Background: a small litter gripper has two jaws, and only the left one is driven. The right jaw must mirror it, and is the piece wanted here.
- It turns on an M3 stud, in a layer 3.1 mm high.
- The left jaw's pivot is 18 mm away. Its hub is a gear of 12 teeth, module 1.5, 20 degree pressure angle, each tooth thinned by 0.15 mm. With both fingers pointing straight ahead, one of its teeth lies on the line of centres.
- The left finger's tip is 40 mm ahead of its pivot and reaches the midline.
- Travel: 0.5 to 50 degrees open.
- It must hold anything from a bottle cap to a 50 mm paper ball, up to 20 g.
- Up to 0.13 N m comes through the teeth when the servo stalls on a gripped piece.
- Dry floor litter. Make one.

Mirroring the driven jaw takes a gear like its own, so finger and gear are cut as one piece from 3 mm acrylic by laser. Nothing can slip between them, and teeth of module 1.5 are coarse enough for the beam.

Twelve teeth put the pitch circle at 9 mm radius, half the centre distance. They are turned by half a pitch, so that a gap meets the left jaw's tooth, and thinned by 0.15 mm like the left jaw's, for 0.3 mm of backlash. At stall a tooth carries 0.13 / 0.009 = 14 N. The flanks run straight down to a sharp root 1.95 mm thick, so the usual form factor, which counts on root fillets, does not hold. With the load at the tip, 3.2 mm up, the root sees 6 x 14 x 3.2 / (3 x 1.95 x 1.95), about 24 MPa. The sharp corner can double that to 48 MPa. Acrylic breaks at about 70 MPa, so it stands short stalls, but with little to spare.

The finger is 40 mm long. Its inner edge is hollowed by up to 8 mm behind the tip, so the tip closes beyond the middle of a 50 mm ball, and its steps bite into paper. Only the tip comes to the midline, which is what picks up a cap. The pivot is drilled to 3.1 mm.

CAD program (CadQuery, mm):

```python
"""Right jaw."""

from math import acos, cos, degrees, pi, radians, sin, tan
import cadquery as cq

SHEET = 3  # acrylic
PIVOT_HOLE = 3.1  # drilled: the jaw turns on an M3 stud
MODULE, TEETH, PRESSURE_ANGLE, BACKLASH = 1.5, 12, 20, 0.3
FINGER_BACK = ((4, 5.5), (28, 4), (40, -6.5))
FINGER_TEETH = ((40, -9), (37.5, -9), (37, -7), (34, -6.5), (33.5, -4.5), (30.5, -4), (30, -2), (27, -2.5), (26, -1), (14, -2), (4, -4))
FINGER = FINGER_BACK + FINGER_TEETH
JAW_V = MODULE * TEETH / 2


def polar(length, angle):
    return (length * cos(radians(angle)), length * sin(radians(angle)))


def jaw_wheel(first):
    """Involute teeth, each flank drawn as one arc; the first tooth stands at this angle."""
    base, tip, root = JAW_V * cos(radians(PRESSURE_ANGLE)), JAW_V + 0.9 * MODULE, JAW_V - 1.25 * MODULE
    middle = (base + tip) / 2
    involute = lambda r: degrees(tan(acos(base / r)) - acos(base / r))
    half = lambda r: degrees((pi * MODULE - BACKLASH) / 4 / JAW_V) + involute(JAW_V) - involute(r)
    wheel = cq.Workplane("XY").moveTo(*polar(root, first - half(base)))
    for k in range(TEETH):
        at = first + k * 360 / TEETH
        wheel = (
            wheel.lineTo(*polar(base, at - half(base)))
            .threePointArc(polar(middle, at - half(middle)), polar(tip, at - half(tip)))
            .lineTo(*polar(tip, at + half(tip)))
            .threePointArc(polar(middle, at + half(middle)), polar(base, at + half(base)))
            .lineTo(*polar(root, at + half(base)))
        )
        if k < TEETH - 1:
            wheel = wheel.lineTo(*polar(root, at + 360 / TEETH - half(base)))
    return wheel.close().extrude(SHEET)


finger = cq.Workplane("XY").polyline([(x, -y) for x, y in FINGER]).close().extrude(SHEET)

jaw = (
    jaw_wheel(180 / TEETH)
    .union(finger)
    .faces(">Z")
    .workplane(origin=(0, 0, 0))
    .hole(PIVOT_HOLE)
)

result = jaw
```
